- Fixes a limit switch to a saw's feed cylinder; the switch ends the cut.
- Cylinder: steel tube, 50.8 mm outside, full of oil, so it may not be drilled or welded here.
- Switch: EN 50047, 31 mm wide and 30 mm thick, two M4 screws 20 mm apart. Its plunger stands 31 mm above them and trips after 3 mm.
- Striker on the rod: at its lowest it stops about 26 mm above the tube's upper end.
- The switch's height must be adjustable on the machine.
- Plunger force: a few newtons. Coolant splash.
- 2,000 a year.

With the tube off limits, the plate is clamped: two bought M4 U-bolts, with legs 54.8 mm apart, hold it against the cylinder. Slackened, it slides along the tube, and that is also the height setting. Two bolts, 15 mm apart, keep it from tilting. The flat plate touches the round tube only along its middle, so the nuts bend it: 500 N in each leg makes 2 x 500 x 27.4 / 125 = 219 MPa, just under the steel's 235. The nuts therefore get 0.4 N m and no more, with medium threadlocker against the saw's shaking. After each new height setting the threads are brushed clean and locked afresh, one nut at a time, for the old threadlocker's drag would use up most of that torque and leave the plate loose. At a friction of 0.15 that still grips with 300 N, against a few newtons from the plunger.

The plunger must be 3 mm down at the lowest striker position, so the switch's screws belong 28 mm below it, or 2 mm below the tube's end. That puts them close to the upper U-bolt, and the plate stays small: 69 x 33 mm.

It is 4.76 mm S235, thick enough to tap M4 directly, so no nuts are needed behind it. A 35 mm screw comes through by 0.2 mm, and the round tube leaves 2 mm there. The laser cuts the outline; the holes are drilled and tapped in a jig. Paint keeps off rust.

The model, in CadQuery:

```python
"""Switch plate, against the tube's -x side.

The origin is on the tube's axis at the cylinder's lower pin, with z up the tube, whose upper end is at z = 187.
"""

from math import hypot
import cadquery as cq

PLATE_THIN = 4.76
CLEAR = {3: 3.4, 4: 4.5, 5: 5.5, 6: 6.6, 8: 9, 10: 11, 12: 13.5}
HINGE_X = 218
HINGE_Z = 913
CYLINDER_X = 121
CYLINDER_Z = 803
EYE_U = -133
EYE_W = 122
BARREL_D = 50.8
U_BOLT_Z = (168, 183)
EYE_NECK = 22
SWITCH_HOLES = 20
SWITCH_FREE = 31
SWITCH_TRIP = 3
CYLINDER_SHUT = hypot(HINGE_X + EYE_U - CYLINDER_X, HINGE_Z + EYE_W - CYLINDER_Z)
END_SWITCH_Z = round(CYLINDER_SHUT - EYE_NECK + SWITCH_TRIP - SWITCH_FREE)

U_BOLT_Y = BARREL_D / 2 + 2

face = -BARREL_D / 2
bottom, top = U_BOLT_Z[0] - 8, END_SWITCH_Z + 8

plate = (
    cq.Workplane("YZ", origin=(face - PLATE_THIN, 0, 0))
    .center(0, (bottom + top) / 2)
    .rect(2 * (U_BOLT_Y + 7), top - bottom)
    .extrude(PLATE_THIN)
    .edges("|X")
    .fillet(2)
)

u_bolt_holes = (
    cq.Workplane("YZ", origin=(face - PLATE_THIN, 0, 0))
    .pushPoints([(side * U_BOLT_Y, z) for side in (-1, 1) for z in U_BOLT_Z])
    .circle(CLEAR[4] / 2)
    .extrude(PLATE_THIN)
)
switch_holes = (
    cq.Workplane("YZ", origin=(face - PLATE_THIN, 0, 0))
    .pushPoints([(side * SWITCH_HOLES / 2, END_SWITCH_Z) for side in (-1, 1)])
    .circle(4 / 2)
    .extrude(PLATE_THIN)
)

result = plate.cut(u_bolt_holes).cut(switch_holes)
```
